- Covers the inner end of a cargo drone's arm and blends it into the hub. A carbon tube inside carries the arm; this piece takes only knocks and a small antenna clamp.
- Distances run outward from the face of the hub block, which is 54 wide and 42 mm high.
- The tube is 34 mm in diameter, on the block's centre, and runs the whole way.
- At 231 mm a metal sleeve begins, 41 mm across at its end.
- From 134 to 170 mm the antenna clamp grips a round of 38 mm.
- Near the block, a plate lies 21 mm below the centre line out to 6.5 mm. The canopy's opening, at 1 to 5 mm, is 64 mm wide and reaches 22 mm above the centre line.
- Outdoors, sun and rough handling.
- 1,800 a year; a steel mould pays from 1,000.

The tube does the work, so this can be a thin shell bonded over it. At 1,800 a year a mould pays, and PA6-GF30 stands knocks.

The shell is 231 mm long. It starts 61 x 41.4 mm, which clears the plate below by 0.3 mm and covers the block's width. It then flares down to a round, 38 mm where the antenna clamp sits and on to the sleeve.

A single core, drawn from the block's end, would have only about 0.2° of draft along the round part. Two long cores meet instead, 155 mm from the block, where the bore is narrowest at 34.1 mm, and widen from there to both ends. So both draw freely, and the shell centres itself on the tube at that waist with 0.05 mm of glue a side. The wall is about 1.9 mm at the block and 1.25 mm at the outer end.

CAD program (FreeCAD, mm):

```python
"""Arm root. x runs outward from the hub's centre, so the block's face lies at x = 140; z is up from the tube's centre line."""

import math
import FreeCAD as App
import Part
from FreeCAD import Vector

SIDES = (1, -1)
BLOCK_END = 140
ROOT_SKIN = [(BLOCK_END, 61, 41.4, 9), (150, 58, 41, 6.5), (165, 50, 40, 4), (182, 44, 39.2, 2.8), (205, 40.4, 38.6, 2.2), (245, 38.2, 38.2, 2), (371, 38, 38, 2)]
ROOT_ROOM = [(BLOCK_END - 1, 57.4, 37.6, 8.5), (150, 54, 37.3, 6), (165, 46.2, 36.9, 3.8), (182, 40.6, 36.4, 2.7), (205, 37.4, 35.9, 2.2), (245, 35.1, 35.1, 2), (295, 34.2, 34.2, 2)]
ROOT_MOUTH_D = 35.5


def evenly(rows, count):
    """Rows at even steps of x, on curves through the given ones that never overshoot them."""
    rates = [[(v - u) / (b[0] - a[0]) for u, v in zip(a, b)] for a, b in zip(rows, rows[1:])]
    slopes = [rates[0], *([2 * p * q / (p + q) if p * q > 0 else 0 for p, q in zip(a, b)] for a, b in zip(rates, rates[1:])), rates[-1]]
    out = []
    for i in range(count):
        x = rows[0][0] + (rows[-1][0] - rows[0][0]) * i / (count - 1)
        k = min(sum(r[0] <= x for r in rows), len(rows) - 1) - 1
        h = rows[k + 1][0] - rows[k][0]
        t = (x - rows[k][0]) / h
        out.append([(1 + 2 * t) * (1 - t) ** 2 * a + t * (1 - t) ** 2 * h * p + t * t * (3 - 2 * t) * b + t * t * (t - 1) * h * q
                    for a, b, p, q in zip(rows[k], rows[k + 1], slopes[k], slopes[k + 1])])
    return out


def spline(points, ways):
    """A smooth cubic that meets the points at parameters 0, 1, 2... and has exactly the given derivatives at its ends."""
    last = len(points) - 1
    weights = [(1 / 4, 7 / 12, 1 / 6), *[(1 / 6, 2 / 3, 1 / 6)] * (last - 3), (1 / 6, 7 / 12, 1 / 4)]
    # each pole is base - share * the next pole
    bases, shares = [points[0] + ways[0] * (1 / 3)], [0]
    for (before, at, after), point in zip(weights, points[1:-1]):
        pivot = at - before * shares[-1]
        bases.append((point - bases[-1] * before) * (1 / pivot))
        shares.append(after / pivot)
    poles = [points[-1], points[-1] - ways[1] * (1 / 3)]
    for base, share in zip(reversed(bases), reversed(shares)):
        poles.append(base - poles[-1] * share)
    poles.append(points[0])
    poles.reverse()
    curve = Part.BSplineCurve()
    curve.buildFromPolesMultsKnots(poles, [4, *[1] * (last - 1), 4], [float(k) for k in range(last + 1)], False, 3)
    return curve.toShape()


def oval(x, width, height, fullness):
    """A section across X, from a circle (fullness 2) to nearly square; full ones lean in from the parting by their draft."""
    lean, edges = min(fullness - 2, 1) * math.tan(math.radians(1.5)) * height / 2, []
    for high in (height / 2, -height / 2):
        turns = [k * math.pi / 400 for k in range(401)]
        rise = [abs(math.sin(t)) ** (2 / fullness) if 0 < k < 400 else 0 for k, t in enumerate(turns)]
        fine = [Vector(x, (width / 2 - lean * r) * math.copysign(abs(math.cos(t)) ** (2 / fullness), math.cos(t)), high * r) for t, r in zip(turns, rise)]
        run = [0]
        for a, b in zip(fine, fine[1:]):
            run.append(run[-1] + (b - a).Length)
        points, i = [fine[0]], 0
        for k in range(1, 20):
            s = run[-1] * k / 20
            while run[i + 1] <= s:
                i += 1
            points.append(fine[i] + (fine[i + 1] - fine[i]) * ((s - run[i]) / (run[i + 1] - run[i])))
        points.append(fine[-1])
        ways = [Vector(0, -lean, way * high).normalize() * (run[-1] / 20) for way in SIDES]
        edges.append(spline(points, ways))
    return Part.Wire(edges)


def loft(rows):
    """A solid through the ovals of the given rows."""
    return Part.makeLoft([oval(*row) for row in evenly(rows, 30)], True, False, False, 8)


def root_skin():
    """The outside of an arm root, from its block to the metal sleeve."""
    return loft(ROOT_SKIN)


def root_rooms():
    """Its hollow, which narrows from each end to the seat on the tube."""
    waist_x, waist_d = ROOT_ROOM[-1][:2]
    return (loft(ROOT_ROOM),
            Part.makeCone(waist_d / 2 - 0.05, ROOT_MOUTH_D / 2, ROOT_SKIN[-1][0] + 1 - waist_x, Vector(waist_x, 0, 0), Vector(1, 0, 0)))


part = root_skin()
for room in root_rooms():
    part = part.cut(room)

result = part
Part.show(result)
```
